On the right side of a welding robot's fork, seen from behind, two belts with their pulleys run in an open tray, and this part closes it against spatter and grinding dust. Measured from the wrist axis, x back and z up, the tray's flat rim runs from x = -53 to 566 and from z = -54 to 135, and is about 10 mm wide. It has M4 threads at (-24, 39), (224, 94), (440, 128), (526, 66), (558, -22), (440, 4), (247, 3) and (-15, -47). A foam gasket, 1.5 mm thick, lies in a rebate 1 mm deep along the rim's outer 5 mm. The highest shaft end stands 13 mm proud of the joint.

The fork goes inside steel beams, so the part should be slim and have nothing to catch on. It carries no load beyond knocks, and comes off whenever a belt is changed. Yearly need: 300.

Plastic would suffer from the spatter, and a sheet tray of this outline needs a press tool. Milling it from plate would start with 619 x 189 x 19 mm, or 6 kg of aluminium, and turn most of it into chips. I sand cast it in A356 and mill only the joint, the screw seats and a shallow ring and pip that mark the wrist axis.

It is 19 high. The ceiling inside lies 15 above the joint, 2 mm over the highest shaft end. The side walls are 4.5 thick. The top edge slopes in by 11 mm, so that it slides off a beam's flange.

Eight M4 screws clamp 9 mm of metal. Their heads sit in 13 mm scallops, below the top face. The walls stand on the gasket alone, but round each screw the joint bears metal on metal, so the screws can't crush it.

CAD program (build123d, mm):

```python
"""Far cover. The origin lies on the wrist axis, in the joint; x runs back, y down and z out from the fork."""

import math
from dataclasses import dataclass, replace
from functools import cache
from build123d import *

LEAD = 0.5  # lead-in chamfer of seats and spigots
STOCK = 3  # machining stock on castings
PITCH = {3: 0.5, 4: 0.7, 5: 0.8, 6: 1, 8: 1.25, 10: 1.5, 12: 1.75, 16: 2}
CLEARANCE = {3: 3.4, 4: 4.5, 5: 5.5, 6: 6.6, 8: 9, 10: 11, 12: 13.5, 16: 18}
COUNTERBORE = {3: 6.5, 4: 8, 5: 10, 6: 11, 8: 15, 10: 18, 12: 20, 16: 26}
ADD, CUT = Mode.ADD, Mode.SUBTRACT
ORIGIN = Location()


def facing(way, x=0, y=0, z=0):
    """A place at x, y, z whose z axis looks along way."""
    across, out = {"+x": ((0, 1, 0), (1, 0, 0)), "-x": ((0, -1, 0), (-1, 0, 0)), "+y": ((1, 0, 0), (0, 1, 0)), "-y": ((1, 0, 0), (0, -1, 0)), "+z": ((1, 0, 0), (0, 0, 1)), "-z": ((1, 0, 0), (0, 0, -1))}[way]
    return Plane((x, y, z), x_dir=across, z_dir=out).location


def up(z):
    return Pos(0, 0, z)


def over(z):
    """The place at height z, looking back down."""
    return Pos(0, 0, z) * Rot(180, 0, 0)


def flipped(points):
    """The same points for a face that looks the other way."""
    return tuple((x, -y, *rest) for x, y, *rest in points)


def rectangle(x0, y0, x1, y1, radius=0):
    return (x0, y0, radius), (x1, y0, radius), (x1, y1, radius), (x0, y1, radius)


def inset(corners, by):
    """The outline (x, y, corner radius) moved inward."""
    points = [Vector(c[0], c[1]) for c in corners]
    sense = math.copysign(1, sum(a.cross(b).Z for a, b in zip(points, points[1:] + points[:1])))
    moved = []
    for before, here, after, corner in zip(points[-1:] + points, points, points[1:] + points[:1], corners):
        a, b = (here - before).normalized(), (after - here).normalized()
        place = here + Vector(-a.Y - b.Y, a.X + b.X) * (sense * by / (1 + a.dot(b)))
        moved.append((place.X, place.Y, max(corner[2] - by * math.copysign(1, sense * a.cross(b).Z), 2) if corner[2] else 0))
    return tuple(moved)


def outline(corners):
    """The face inside a row of corners (x, y) or (x, y, radius)."""
    points, runs = [Vector(c[0], c[1]) for c in corners], []
    for before, here, after, corner in zip(points[-1:] + points, points, points[1:] + points[:1], corners):
        radius = corner[2] if len(corner) > 2 else 0
        a, b = (before - here).normalized(), (after - here).normalized()
        half = math.acos(max(-1, min(1, a.dot(b)))) / 2
        runs.append((here + a * (radius / math.tan(half)), here + (a + b).normalized() * (radius / math.sin(half) - radius), here + b * (radius / math.tan(half))) if radius else (here,))
    edges = []
    for run, following in zip(runs, runs[1:] + runs[:1]):
        if len(run) == 3:
            edges.append(Edge.make_three_point_arc(*run))
        if (following[0] - run[-1]).length > 1e-6:
            edges.append(Edge.make_line(run[-1], following[0]))
    face = Face(Wire(edges))
    return face if face.normal_at().Z > 0 else -face


@dataclass(frozen=True)
class Bolts:
    """A group of cap screws. They go into the tapped face at z = 0 of at, and their heads bear at z = grip."""
    size: int
    length: int
    grip: float
    points: tuple
    at: Location = ORIGIN
    through: float = 0  # thickness of a piece that is tapped right through
    deep: float = 0  # thread depth, where a standard sets it

    @property
    def pitch(self):
        return PITCH[self.size]

    @property
    def depth(self):
        return self.through or self.deep or math.ceil(self.length - self.grip + 1.5 * self.pitch)

    @property
    def drilled(self):
        return self.through or self.depth + math.ceil(2.5 * self.pitch)

    @property
    def mouths(self):
        return [self.at * Pos(x, y) for x, y in self.points]

    @property
    def heads(self):
        return [mouth * up(self.grip) for mouth in self.mouths]

    @property
    def threads(self):
        return [{"male": False, "d": self.size, "pitch": self.pitch, "from": list(m.position), "to": list((m * up(-self.depth)).position)} for m in self.mouths]

    def on(self, place):
        return replace(self, at=place * self.at)

    def seen_from(self, place):
        return self.on(place.inverse())


@dataclass(frozen=True)
class Seat:
    """A round machined recess, depth into the face at z = 0 of at."""
    at: Location
    d: float
    depth: float
    lead: float = LEAD


@dataclass(frozen=True)
class Land:
    """A flat machined face at z = 0 of at: all that stands within corners, up to height, is milled away."""
    at: Location
    corners: tuple
    height: float = 2 * STOCK


def pad(at, corners, height, draft=0, mode=ADD):
    """Extrudes an outline along z of at; with draft it narrows as it goes."""
    if draft:
        loft([at * outline(corners), at * up(height) * outline(inset(corners, abs(height) * math.tan(math.radians(draft))))], ruled=True, mode=mode)
    else:
        extrude(at * outline(corners), amount=height, dir=Plane(at).z_dir, mode=mode)


def spun(at, corners, mode=ADD):
    """Revolves an outline of (radius, z) about z of at."""
    revolve(at * Plane.XZ.location * outline(corners), Axis(at.position, Plane(at).z_dir), mode=mode)


def boss(at, d, height, draft=0, mode=ADD):
    spun(at, [(0, 0), (d / 2, 0), (d / 2 - abs(height) * math.tan(math.radians(draft)), height), (0, height)], mode)


def holes(places, d, depth):
    with Locations(*places):
        Cylinder(d / 2, depth, align=(Align.CENTER, Align.CENTER, Align.MAX), mode=CUT)


def cleared(bolts, sunk=0, below=0):
    """Clearance holes under the heads, with counterbores that are sunk deep."""
    holes(bolts.heads, CLEARANCE[bolts.size], bolts.grip + below)
    if sunk:
        holes([head * up(sunk) for head in bolts.heads], COUNTERBORE[bolts.size], sunk)


def machined(*cuts):
    for cut in cuts:
        if isinstance(cut, Land):
            pad(cut.at, cut.corners, cut.height, mode=CUT)
        else:
            r = cut.d / 2
            mouth = [(r + cut.lead, 0), (r, -cut.lead)] if cut.lead else [(r, 0)]
            spun(cut.at, [(0, 0), *mouth, (r, -cut.depth), (0, -cut.depth)], CUT)


CHEEK = ((-64, 38, 49), (345, 126, 400), (474, 136, 32), (528, 72, 60), (566, 24, 25), (566, -32, 16), (505, -27, 40), (440, 0, 60), (230, -1, 400), (-38, -64, 49))
CHEEK_SEAT = 62
CHEEK_OUT = 82
COVER_HEIGHT, COVER_WALL, COVER_BEVEL = 19, 4.5, 11
COVER_RING, COVER_RING_WIDTH = 74, 3
COVER_SCREWS = ((-24, 39), (224, 94), (440, 128), (526, 66), (558, -22), (440, 4), (247, 3), (-15, -47))
COVER_GRIP, COVER_SCALLOP = 9, 13


def on_cheek(side, x=0, z=0, way=0, y=CHEEK_SEAT):
    """A place on a cheek (side -1 near, 1 far) that looks outward, with its x axis raised by way."""
    return Pos(x, side * y, z) * Rot(0, -way, 0) * (facing("-y") if side < 0 else facing("+y"))


def cheek_corners(side, corners):
    return tuple(corners) if side < 0 else flipped(corners)


COVER_BOLTS = {side: Bolts(4, 16, COVER_GRIP, cheek_corners(side, COVER_SCREWS), on_cheek(side, y=CHEEK_OUT)) for side in (-1, 1)}
COVER_JOINT = Land(over(0), rectangle(-65, -145, 585, 145, 10))
COVER_PIP = Seat(up(COVER_HEIGHT), 8, 1, 0)  # a pip and a ring mark the wrist axis


def cover_scallops(side):
    return [Seat(Pos(x, y, COVER_HEIGHT + 2), COVER_SCALLOP, COVER_HEIGHT + 2 - COVER_GRIP, 0) for x, y in COVER_BOLTS[side].points]


@cache
def cover_room(side):
    shape, top = cheek_corners(side, CHEEK), COVER_HEIGHT
    with BuildPart() as hollow:
        loft([up(z) * outline(inset(shape, by)) for z, by in ((-STOCK - 1, COVER_WALL), (top - 10, COVER_WALL + 0.4), (top - COVER_WALL + 0.5, COVER_BEVEL + 2))], ruled=True)
        for x, y in COVER_BOLTS[side].points:
            boss(Pos(x, y, top), COVER_SCALLOP + 8, -top - 2 * STOCK, 2, CUT)
    return hollow.part


@cache
def cover_skin(side):
    """A side cover, lying on its joint face."""
    shape, top = cheek_corners(side, CHEEK), COVER_HEIGHT
    with BuildPart() as cover:
        loft([up(z) * outline(inset(shape, by)) for z, by in ((-STOCK, 0), (top - 9, 0.4), (top - 4, 3), (top - 1, 7), (top, COVER_BEVEL))], ruled=True)
    return cover.part


side = 1

with BuildPart() as cover:
    add(cover_skin(side))
    add(cover_room(side), mode=CUT)
    machined(COVER_JOINT, COVER_PIP, *cover_scallops(side))
    spun(COVER_PIP.at, rectangle((COVER_RING - COVER_RING_WIDTH) / 2, -COVER_PIP.depth, (COVER_RING + COVER_RING_WIDTH) / 2, 0), CUT)
    cleared(replace(COVER_BOLTS[side], at=ORIGIN))

result = cover.part
```
